A conductor takes 13 kA, on for a quarter of the time, from a seam welder's lower wheel back to its transformer, lying on 3 mm insulation along the lower arm. With y back from the column's front, z from the floor and x from the centre plane, the arm's top climbs from z 264 at y 0 to z 629 at y -1,611 and runs level to y -1,865, where a trough foot 150 wide is held by four screws in 16 mm bushes at x ±57, y -1,767 and -1,672. Behind, it meets a 150 wide riser at y 333 with M12 screws at x ±40, z 290 and 335, above a bulkhead 180 high, and its underside houses a 10 mm water tube: a hairpin with legs at x ±40, from -1,610 to 230 along the slope, where both ends leave sideways; 30 a year.

Resistance decides the section. I use ETP copper bar, 150 x 19.05 mm, as wide as the parts it joins. The tube's two grooves leave about 2,650 mm². Over 2.4 m that is 0.0172 x 2.4 / 2,650 = 15.6 µΩ, and the mean heat is 13,000² x 15.6 µΩ x 0.25 = 660 W, which the water carries off.

The bar is bent in one piece: level under the trough, down the arm's 12.8° slope, then up to the riser. Current crosses only the two end joints. The bends have a 32 mm inside radius.

The groove is milled 10 mm deep into the underside and 10.2 mm wide, so the tube lies flush and the bar can still rest on its insulation. About 9 mm of copper stays above it.

Four plain 16 mm holes take the insulating bushes at the front. The rear end is tapped M12, so the riser's screws need no nuts.

CAD program (OpenSCAD, mm):

```openscad
// Lower bar.

$fn = 96;
eps = 0.01;

T19 = 19.05;
LAMINATE = 3;
INS_BUSH_D = 16;
KNEE_TIP_Y = -1865;
KNEE_TOP = [[0, 264], [-1611, 629], [KNEE_TIP_Y, 629]];
KNEE_RISE = atan2(KNEE_TOP[1].y - KNEE_TOP[0].y, -KNEE_TOP[1].x);
RAM_Y = -1850;  // the throat
TROUGH_Z = KNEE_TOP[1].y + LAMINATE + T19;
TROUGH_SCREWS = [for (s = [1, -1], y = [83, 178]) [s * 57, y]];
BAR_W = 150;
BAR_R = 32;
BAR_SCREW_X = 40;
LOWER_BAR_SOLE_Z = KNEE_TOP[0].y + LAMINATE / cos(KNEE_RISE);
COOLER_D = 10;
COOLER_R = 30;
COOLER_GROOVE_W = 10.2;
COOLER_X = 40;
COOLER_Y = [-1610, 230];
COOLER_END_X = 125;
COOLER_PATH = [
    [COOLER_END_X, COOLER_Y[1]], [COOLER_X, COOLER_Y[1]], [COOLER_X, COOLER_Y[0]],
    [-COOLER_X, COOLER_Y[0]], [-COOLER_X, COOLER_Y[1]], [-COOLER_END_X, COOLER_Y[1]]
];
CORE_Y = 500;
TAP_Y = [-148, -98];
RISER_Y = CORE_Y + TAP_Y[0] - T19;
RISER_ROWS = [290, 335];

// Unit vectors along a heading and to the left of it.
function ahead(way) = [cos(way), sin(way)];
function left(way) = [-sin(way), cos(way)];

// The section of a bent plate, from the corners of its middle line and its inside radius.
function folded(middle, t, radius) =
    let (
        last = len(middle) - 1,
        r = radius + t / 2,
        ways = [for (i = [0:last - 1])
            let (d = middle[i + 1] - middle[i]) atan2(d.y, d.x)],
        // points of the rounded middle line, each with its heading
        line = [
            [middle[0], ways[0]],
            for (i = [1:last - 1])
                let (
                    turn = (ways[i] - ways[i - 1] + 540) % 360 - 180,
                    start = middle[i] - r * tan(abs(turn) / 2) * ahead(ways[i - 1]),
                    centre = start + sign(turn) * r * left(ways[i - 1]),
                    steps = ceil($fn * abs(turn) / 360)
                )
                for (k = [0:steps])
                    let (way = ways[i - 1] + turn * k / steps)
                    [centre - sign(turn) * r * left(way), way],
            [middle[last], ways[last - 1]]
        ]
    )
    concat(
        [for (p = line) p[0] + left(p[1]) * t / 2],
        [for (i = [len(line) - 1:-1:0]) line[i][0] - left(line[i][1]) * t / 2]
    );

// The line that runs depth under the lower arm's top.
function below_knee(depth, tip_y = KNEE_TIP_Y) =
    let (root = KNEE_TOP[0].y, knee_y = KNEE_TOP[1].x, level = KNEE_TOP[1].y)
    [
        [0, root - depth / cos(KNEE_RISE)],
        [knee_y - depth * tan(KNEE_RISE / 2), level - depth],
        [tip_y, level - depth]
    ];

function lower_bar_line() =
    let (line = below_knee(-LAMINATE - T19 / 2), y = RISER_Y - T19 / 2)
    [
        [y, RISER_ROWS[1] + 25],
        [y, line[0].y - y * tan(KNEE_RISE)],
        line[1],
        line[2]
    ];

// A hole that goes down from the origin.
module drill(d, depth) {
    translate([0, 0, -depth - eps])
        cylinder(d = d, h = depth + 2 * eps);
}

module cooler_groove() {
    translate([0, 0, LOWER_BAR_SOLE_Z])
        rotate([-KNEE_RISE, 0, 0])
            linear_extrude(height = 2 * COOLER_D, center = true)
                polygon(folded(COOLER_PATH, COOLER_GROOVE_W, COOLER_R - COOLER_GROOVE_W / 2));
}

difference() {
    rotate([90, 0, 90])
        linear_extrude(height = BAR_W, center = true)
            polygon(folded(lower_bar_line(), T19, BAR_R));

    cooler_groove();

    for (p = TROUGH_SCREWS)
        translate([p.x, RAM_Y + p.y, TROUGH_Z])
            drill(INS_BUSH_D, T19);

    for (z = RISER_ROWS, s = [1, -1])
        translate([s * BAR_SCREW_X, RISER_Y, z])
            rotate([-90, 0, 0])
                drill(12, T19);
}
```
